A pool robot has a single power button on its deck, with a status light below it. Design the piece that the thumb presses. Heights in mm from the underside of the upper retaining ring.

- Two fixed rings hold it. Each has a bore of 25; the lower ring's top is at −3.2. Posts between them leave a radius of 14.9.
- Stroke: 1.5, stopped by the rings alone.
- Below lies a rubber membrane with a plunger 5.4 across, whose free top is at −4.6. At rest the button presses it down by 0.3.
- Above, it passes a collar with a bore of 25.2, which ends at +11.1. It must stand at least 5 above that.
- The light sits 8.7 off the axis, under the membrane, and must show through.
- Thumb force about 8 N. Pool water surrounds it, and sun falls on it.
- 30,000 a year.

Light has to pass, so the button is a translucent cap, moulded in polycarbonate. The grade must be UV-stabilised, since plain polycarbonate yellows and turns brittle in the sun.

A flange sets the stroke. The rings are 3.2 mm apart and the flange is 1.7 mm thick, which leaves 1.5 mm. At 28 mm across it laps the 25 mm bores by 1.5 mm a side and clears the posts by 0.9 mm. The cap above it is 24 mm across, tapering to 23.6, so it has 0.5 mm of play in the rings. Its top is at +16.8, 5.7 mm above the collar, with an edge rounded to 2.2 mm for the thumb.

The cap is hollow, with walls of 2 mm and a top of 2.2 mm, and the light shines up beside a central stem. The stem ends at −4.9, which gives the 0.3 mm of preload. It is 3.4 mm across at its tip: 8 N there is under 1 MPa. Mould parting and gate lie at the flange, out of sight.

The part in FreeCAD (millimetres):

```python
"""Button. Translucent, for the status light. Its origin is the top of its flange, which moves between the two retainers, so that its stroke hangs on these rings alone; its stem presses the membrane by 0.3."""

import FreeCAD as App
import Part
from FreeCAD import Vector

BUTTON_R = 12
BUTTON_TOP = 249.5
BUTTON_TRAVEL = 1.5
TOWER_TOP = 227
MEMBRANE_Z = 225.4
RETAINER_THICK = 2.5
RETAINER_POST = 1.6
BUTTON_SEAT = TOWER_TOP + RETAINER_THICK + 2 * RETAINER_POST
PLUNGER_PRELOAD = 0.3


def polygon(points):
    return Part.Face(Part.makePolygon(points + points[:1]))


def half_section(points):
    """Points (r, z) to be revolved about z."""
    return polygon([Vector(r, 0, z) for r, z in points])


top, foot = BUTTON_TOP - BUTTON_SEAT, BUTTON_TRAVEL - 2 * RETAINER_POST
stem = MEMBRANE_Z + 2.7 - PLUNGER_PRELOAD - BUTTON_SEAT
part = half_section([(0, top), (BUTTON_R - 0.2, top), (BUTTON_R, 0), (BUTTON_R + 2, 0), (BUTTON_R + 1.9, foot), (BUTTON_R - 2, foot),
                     (BUTTON_R - 2.2, top - 2.2), (1.9, top - 2.2), (1.7, stem), (0, stem)]).revolve(Vector(0, 0, 0), Vector(0, 0, 1), 360)
rim = [e for e in part.Edges if isinstance(e.Curve, Part.Circle) and abs(e.CenterOfMass.z - top) < 0.001]
part = part.makeFillet(2.2, rim)

result = part
Part.show(result)
```
